The flight controller of a spraying drone mustn't feel the rotors, which turn at 2,500 rpm and up. It needs a small platform that floats on four bought rubber balls.

From the platform's centre: the balls stand 56 mm apart each way, and each buttons into a panel 2.5 mm thick with a 7 mm neck. The controller has M3 holes 30.5 mm square. Some buyers strap a unit down instead, with a 25 mm strap round a box up to 55 mm wide. Each ball gives 0.6 N/mm, and platform and controller together weigh 120 g.

It has to lift out through an opening 104 mm wide, and a circuit board begins 49 mm from its centre. Indoors-dry once the cover is on. 500 a year.

First the springs: four balls make 2.4 N/mm, and with 120 g that rings at about 23 Hz. The slowest rotor shakes at 42 Hz, so the deck is isolated as long as it doesn't flex much itself and its load doesn't get too light: less mass rings higher, and below about 70 g in all, at 30 Hz, the balls would amplify the slowest rotor's shake.

A flat square of phenolic laminate does this. It insulates under the electronics, and a router cuts it complete. The balls' necks set the thickness at 2.5 mm. At 76 mm square with 8 mm corners, it has 6.5 mm of material outside each 7 mm ball hole, passes the opening and stays 11 mm from the board.

The controller's four holes are 3.2 mm. Two slots, 5 x 28 mm, take the strap. I place them 30 mm to either side, which leaves 55 mm between them and 5.5 mm to the edge.

CAD program (CadQuery, mm):

```python
"""Equipment deck."""

import cadquery as cq

CLEAR = {3: 3.2, 4: 4.3, 5: 5.5}  # clearance holes by screw size
PLATE_T = 2.5
SLOT_W, SLOT_L = 5, 28
DECK_W = 76
DECK_R = 8
DECK_PITCH = 56
CONTROLLER_PITCH = 30.5
DECK_SLOT_X = 30
DAMPER_NECK = 7

result = (
    cq.Workplane("XY")
    .rect(DECK_W, DECK_W)
    .extrude(PLATE_T)
    .edges("|Z")
    .fillet(DECK_R)
    .faces(">Z")
    .workplane(origin=(0, 0, PLATE_T))
    .pushPoints([(-DECK_SLOT_X, 0), (DECK_SLOT_X, 0)])
    .slot2D(SLOT_L, SLOT_W, 90)
    .cutThruAll()
    .faces(">Z")
    .workplane(origin=(0, 0, PLATE_T))
    .rarray(CONTROLLER_PITCH, CONTROLLER_PITCH, 2, 2)
    .hole(CLEAR[3])
    .faces(">Z")
    .workplane(origin=(0, 0, PLATE_T))
    .rarray(DECK_PITCH, DECK_PITCH, 2, 2)
    .hole(DAMPER_NECK)
)
```
